- Right half of a hollow lift arm, 70 wide and 140 high outside. 200 a year.
- Datum: shoulder axis; x along the arm, z up.
- The other half meets it 15 mm right of the arm's middle, above and below; the cable leaves through that half.
- Shoulder ring: 46 mm spigot at (0, 0). Wrist ring: 25 mm bore at (1050, 0).
- A lift actuator enters from below, as far as x = 300. Its 12 mm pin sits at (180, −30) in a 55 mm boss inside this half.
- 12 mm pins of an inner rod go in from the side at (−22, 43) and (1028, 43), with the arm at −3.5°; they don't turn with it.
- A rolled strip of radius 64 about (0, 6) closes the upper 60° of the nose; the rest stays open.
- The carriage's upright plate stands 56 beyond the wrist and ends 95 below it; the carriage's wall behind it stands 64 beyond. The arm swings from −25 to +72°; fingers need 25 mm.
- Whole arm: 610 N and about 55 N m of twist at the wrist, 18 kg of its own, 6 kN from the actuator.

Two folded channels make a closed box with only two long seams. This half is 3 mm S235, laser-cut, with 20 mm flanges folded in above and below.

The lower flange can't start before x = 300, where the actuator enters. The web's lower edge rises about 22 mm toward that point and turns into the flange on a 20 mm radius, so that stress doesn't gather in a sharp corner. There the welded pair carries about 510 N m on 16,600 mm³, or 31 MPa in bending; the twist adds to that and is to be tested. The actuator's thrust goes through the boss; the web's own hole is 13 mm and stays clear of the pin.

At the wrist the web ends in a 30 mm radius about the pin, which leaves 56 − 30 = 26 mm to the carriage plate at any angle. Both flanges stop short of the wrist. The lower one's end comes nearest at +72°: it is then 117 mm below the wrist, lower than the plate, and keeps 64 − 36 = 28 mm to the wall. Holes of 13 mm let the rod's pins through.

The part in CadQuery (millimetres):

```python
"""Arm channel right."""

from math import cos, radians, sin
import cadquery as cq


def polar(r, angle, about=(0, 0)):
    return (about[0] + r * cos(radians(angle)), about[1] + r * sin(radians(angle)))


SIDES = (-1, 1)
PIN_D = 12
ARM_L = 1050
ARM_POSE, ARM_LOW, ARM_HIGH = -3.5, -25, 72
SHOULDER_SPIGOT = 46
BEAM_W = 70
BEAM_H = 140
BEAM_T = 3
NOSE_R = 64
TAPER_END = 160
NOSE_Z = BEAM_H / 2 - NOSE_R
BEAM_TOP, BEAM_FLOOR, BEAM_SEAM_Y = (10, ARM_L - 70), (300, ARM_L - 100), 15  # two channels, welded along their flanges
FLOOR_RELIEF_L, FLOOR_RELIEF_H, FLOOR_RELIEF_R = 90, 30, 20  # the webs' lower edges run into the floor's start in a round relief
TIP_R = 30
PIN_WAY = 13
WRIST_D = 25
LINK_R = 48
LINK_ANGLE = 90 + (ARM_LOW + ARM_HIGH) / 2
CRANK_PIN = (180, -30)


def arm_pin_spot(x):
    """Where a pin of the levelling rod lies behind the beam's wall."""
    return polar(LINK_R, LINK_ANGLE - ARM_POSE, (x, 0))


top, web, flat = BEAM_H / 2, (BEAM_W - BEAM_T) / 2, BEAM_H / 2 - 2 * BEAM_T
relief, tip = BEAM_TOP[0] - BEAM_T, polar(TIP_R / cos(radians(ARM_HIGH - ARM_LOW) / 2), -(ARM_LOW + ARM_HIGH) / 2, (ARM_L, 0))


def corner(x, z):
    """Selects the web's edge across the sheet at x, z."""
    return cq.selectors.NearestToPointSelector((x, web, z))


channel = (
    cq.Workplane("XZ", origin=(0, web, 0))
    .moveTo(0, top)
    .lineTo(relief, top)
    .lineTo(relief, flat)
    .lineTo(ARM_L + 2, flat)
    .lineTo(*tip)
    .lineTo(BEAM_FLOOR[1], -flat)
    .lineTo(BEAM_FLOOR[0], -flat)
    .lineTo(BEAM_FLOOR[0], FLOOR_RELIEF_H - flat)
    .lineTo(BEAM_FLOOR[0] - FLOOR_RELIEF_L, -flat)
    .lineTo(TAPER_END / 2, -flat)
    .lineTo(0, NOSE_Z - NOSE_R)
    .threePointArc((-NOSE_R, NOSE_Z), (0, top))
    .close()
    .pushPoints([(0, 0)]).circle((SHOULDER_SPIGOT + 0.4) / 2)
    .pushPoints([(ARM_L, 0)]).circle((WRIST_D + 1) / 2)
    .pushPoints([CRANK_PIN]).circle((PIN_D + 1) / 2)
    .pushPoints([arm_pin_spot(0), arm_pin_spot(ARM_L)]).circle(PIN_WAY / 2)  # ways in and out for the rod's pins
    .extrude(BEAM_T / 2, both=True)
)
channel = channel.edges(corner(ARM_L + 2, flat)).fillet(20)
channel = channel.edges(corner(*tip)).fillet(TIP_R)
channel = channel.edges(
    corner(BEAM_FLOOR[0], FLOOR_RELIEF_H - flat) + corner(BEAM_FLOOR[0] - FLOOR_RELIEF_L, -flat)
).fillet(FLOOR_RELIEF_R)

outer, inner = web + BEAM_T / 2, web - BEAM_T / 2
bend = inner - BEAM_T
for s, (start, end) in zip(SIDES, (BEAM_FLOOR, BEAM_TOP)):
    flange = (
        cq.Workplane("YZ", origin=(start, 0, 0))
        .moveTo(inner, s * (flat - BEAM_T))
        .lineTo(outer, s * (flat - BEAM_T))
        .lineTo(outer, s * flat)
        .tangentArcPoint((bend, s * top), relative=False)
        .lineTo(BEAM_SEAM_Y, s * top)
        .lineTo(BEAM_SEAM_Y, s * (top - BEAM_T))
        .lineTo(bend, s * (top - BEAM_T))
        .tangentArcPoint((inner, s * flat), relative=False)
        .close()
        .extrude(end - start)
    )
    channel = channel.union(flange)

result = channel
```
